When a robot swings a filled bag round, the bag pushes sideways. A wall on each jaw of the gripper has to hold it, and to keep it in place while the forks open. Heights are below the fork's shaft.

- Two steel hangers, 60 mm wide, centred 110 mm either side of the jaw's middle and ending at 163 mm
- M5 threads in each hanger at 113 and 149 mm
- The forks' tines pass underneath, no higher than 200 mm
- With the jaws closest together the hangers' faces are 330 mm apart; at least 315 mm must stay free for the bag
- Bags are up to 650 mm long, of woven cloth or paper that tears on edges
- Side load 570 N, spread along the wall
- Fertiliser dust
- Two a gripper, 300 a year

A flat plate does this, provided that it is smooth toward the bag. It is laser-cut from 5 mm 6061-T6, which resists fertiliser better than bare steel and leaves 320 mm between the two guards.

The plate is 610 mm long, nearly the longest bag, and 78 mm high, from 93 to 171 mm below the shaft. That keeps it 29 mm or more above the tines' path.

Its ends stand out 165 mm beyond the hangers. With 570 / 610 = 0.93 N/mm the bending moment there is 12.7 N m, which gives 39 MPa, well below the alloy's yield.

Four holes are countersunk for M5 on the bag's side, so no head can catch the cloth. The corners are rounded to 4 mm, and both long and short edges are broken by 0.5 mm.

The part in build123d (millimetres):

```python
"""Side guard. Its screws are sunk on the bag's side, which looks to +Z. Y points up, and the fork's shaft lies at Y = -187."""

from build123d import *

CLEAR = {3: 3.4, 4: 4.5, 5: 5.5, 6: 6.6, 8: 9, 10: 11, 12: 13.5, 16: 17.5, 20: 22, 24: 26}
EDGE_BREAK = 0.5  # on cut edges that a hand meets
HANGER_X = 110
GUARD_LONG, GUARD_Z, GUARD_THICK, GUARD_SCREWS = 610, (-358, -280), 5, (-300, -336)


def turned(profile):
    """A solid of revolution about Z from (radius, height) or (radius, height, fillet)."""
    with BuildPart() as part:
        with BuildSketch(Plane.XZ) as section:
            Polygon(*[p[:2] for p in profile], align=None)
            for p in profile:
                if len(p) > 2:
                    fillet(section.vertices().sort_by_distance((p[0], p[1], 0))[0], p[2])
        revolve(axis=Axis.Z)
    return part.part


def countersunk(size, thick):
    """For ISO 10642."""
    sink, bore = 1.12 * size, CLEAR[size] / 2
    add(turned([(0, 0), (sink, 0), (bore, bore - sink), (bore, -thick), (0, -thick)]), mode=Mode.SUBTRACT)


def oblong(x, y, long, wide, corner):
    with BuildSketch() as sketch:
        with Locations((x, y)):
            RectangleRounded(long, wide, corner)
    return sketch.face()


GUARD_HOLES = [(x, z) for x in (-HANGER_X, HANGER_X) for z in GUARD_SCREWS]


def guard_blank():
    return oblong(0, sum(GUARD_Z) / 2, GUARD_LONG, GUARD_Z[1] - GUARD_Z[0], 4)


with BuildPart() as guard:
    extrude(guard_blank(), amount=GUARD_THICK)
    chamfer(guard.edges().filter_by(Axis.Z, reverse=True), EDGE_BREAK)
    with Locations(*[(x, z, GUARD_THICK) for x, z in GUARD_HOLES]):
        countersunk(5, GUARD_THICK)

result = guard.part
```
